- Locks or frees ten drawers at once, five on either side of a bench's rear centre upright.
- Datum: the lock's axis, where it meets the upright's front face plane; x sideways, z up.
- An 8 mm rod turns on that axis, and its end runs on into the frame. Its crank lies 39 to 57 mm in front of the upright. The crank's centre is 14.7 mm above the axis when unlocked and 3.1 mm when locked.
- Drawer hooks, 3 mm thick, stand at x = ±36.7 mm, just behind the upright's front plane. Their tops are at z = -132 mm and every 159.5 mm below. Locked overlap: 8 mm. Behind each hook a 25° ramp falls 12 mm to the rear.
- Five guide straps on the upright leave a slot 40.8 mm wide and 5.5 mm deep, with 3 mm radii in its two front corners. They are 16 mm high, the top one centred at z = -98 mm, the others every 159.5 mm below.
- A drawer shut late must be able to lift the bar without the key.
- Load: a 300 N pull on one drawer.
- 1,500 a year.

The bar should fall by its own weight, so it needs no spring and a late drawer can push it up. I cut it from 4 mm mild steel plate by laser, fold it once and zinc plate it. It weighs 11 N, and the crank's 15 mm throw makes that at most 0.17 N m on the key.

The folded top flange reaches 46 mm forward and lies loose on the crank. An 11 mm slot lets the rod's end pass while the bar moves 11.6 mm.

The 38 mm wide stem has about 1 mm of play on each side in the straps, and 1 mm in depth, before its square edges meet their rounded corners. Fingers reach out to 46 mm on both sides, past the hooks. They are 18 mm high, so that when raised they clear the hooks by 3.6 mm and stay about 4 mm under the straps.

A 300 N pull acts 17.7 mm outside the stem and bends the finger to 111 MPa.

The model, in OpenSCAD:

```openscad
/*
Lock bar. Its top flange lies loose on the crank. Let down, its fingers stand before the drawers' hooks, and a hook's ramp can lift it.

Drawn raised. The origin is 4 mm in front of the upright and 413 mm below the lock's axis; y points to the rear.
*/

$fn = 96;

PLATE = 4;
CASTER_H = 98;
PAD_T = 10;
FACE = 40;
OPENING = 800;
GAP = 2.5;
HEIGHT = OPENING + 2 * FACE;
BASE = CASTER_H + PAD_T;
MID = BASE + HEIGHT / 2;
HEAD = BASE + HEIGHT - FACE;
PITCH = (OPENING - GAP) / 5;
LEVELS = [for (i = [-2:2]) PITCH * i];
LOCK_Z = HEAD + 13;
ROD_D = 8;
THROW = 15;
KEY_TURN = 90;
PAST = 12;                             // unlocked, the crank stands so far past its top
CRANK_TOP = THROW * cos(PAST);
LIFT = CRANK_TOP - THROW * cos(KEY_TURN - PAST);
BAR_W = 38;
BAR_REACH = 46;
FINGER_L = 46;
FINGER_H = 18;
BAR_TOP = LOCK_Z - MID + CRANK_TOP + ROD_D / 2 + PLATE;
CATCH_Z = -49;
HOOK = 11;
OVERLAP = 8;
FINGER_Z = CATCH_Z + HOOK - OVERLAP + LIFT + FINGER_H / 2;

BOTTOM = LEVELS[0] + FINGER_Z;         // the strip ends inside the lowest finger
BEND_IN = PLATE;                       // inner radius of the bend
BEND_OUT = BEND_IN + PLATE;

function bend(r, angles) =
    [for (a = angles) [-BEND_IN + r * cos(a), BAR_TOP - BEND_OUT + r * sin(a)]];

module strip() {
    step = 360 / $fn;
    rotate([90, 0, 90])
        linear_extrude(BAR_W, center = true)
            polygon(concat(
                [[0, BOTTOM], [PLATE, BOTTOM]],
                bend(BEND_OUT, [0:step:90]),
                [[-BAR_REACH, BAR_TOP], [-BAR_REACH, BAR_TOP - PLATE]],
                bend(BEND_IN, [for (a = [0:step:90]) 90 - a])
            ));
}

module fingers() {
    for (z = LEVELS)
        translate([0, PLATE, z + FINGER_Z])
            rotate([90, 0, 0])
                linear_extrude(PLATE)
                    offset(r = 3) offset(delta = -3)
                        square([2 * FINGER_L, FINGER_H], center = true);
}

// the rod's end passes through
module slot() {
    reach = BAR_TOP + MID - LOCK_Z + 2;
    translate([0, 0, BAR_TOP])
        rotate([90, 0, 0])
            linear_extrude(6 * PLATE, center = true)
                hull()
                    for (z = [-reach, reach])
                        translate([0, z]) circle(d = ROD_D + 3);
}

difference() {
    union() {
        strip();
        fingers();
    }
    slot();
}
```
